- Upper half of a welded link between an overhead clevis and the lifting column of a glass handler. The link has two crossed pins, so the column can swing every way.
- Datum: the upper pin's axis.
- Upper pin: 20 mm, in a plain bush of 23 mm outside diameter and 25 mm length, which this part holds.
- Clevis slot: 26.6 mm wide, closed 28 mm above the axis.
- Swing: 40° each way, ended by two 6 mm dowels, 27.7 mm to each side and 8.1 mm below the axis.
- Lower half: two 8 mm plates with inner faces 26 mm apart, square to the clevis cheeks. They start 48 mm below the axis.
- The lower pin is 100 mm below the axis and carries a round eye of 25 mm radius, which must stay free.
- Load: 4 kN pull.
- 120 needed yearly.

The bush is 25 mm long, so 25 mm S355 plate holds it over its full length and still leaves 1.6 mm in the clevis slot. The outline is cut by laser.

Round the bush the head has a 21 mm radius. It clears the top of the slot by 7 mm at every angle and leaves 9.5 mm of steel beside the bore: 4,000/(2 × 9.5 × 25) = 8 MPa. Strength is not what sizes this part; the bush and the joints are.

The shank is 26 mm wide. It fills the gap between the lower plates, and its edges meet the stop dowels at 40°. It ends 72 mm below the pin, which gives 24 mm of overlap for the welds and leaves 3 mm to the round eye.

Welding would distort a finished bore, so the 23 mm seat is reamed afterwards. The whole link is then zinc plated as one.

The model, in FreeCAD:

```python
"""Link tongue."""

import FreeCAD as App
import Part
from FreeCAD import Vector

BUSH = (20, 23, 25)
TONGUE_R = 21
TONGUE_W = 26
TONGUE_T = 25
TONGUE_L = 72

eye = Part.makeCylinder(TONGUE_R, TONGUE_T)
tongue = Part.makeBox(TONGUE_W, TONGUE_L, TONGUE_T, Vector(-TONGUE_W / 2, -TONGUE_L, 0))
piece = eye.fuse(tongue).removeSplitter()

bore = Part.makeCylinder(BUSH[1] / 2, TONGUE_T + 2, Vector(0, 0, -1))
result = piece.cut(bore)
Part.show(result)
```
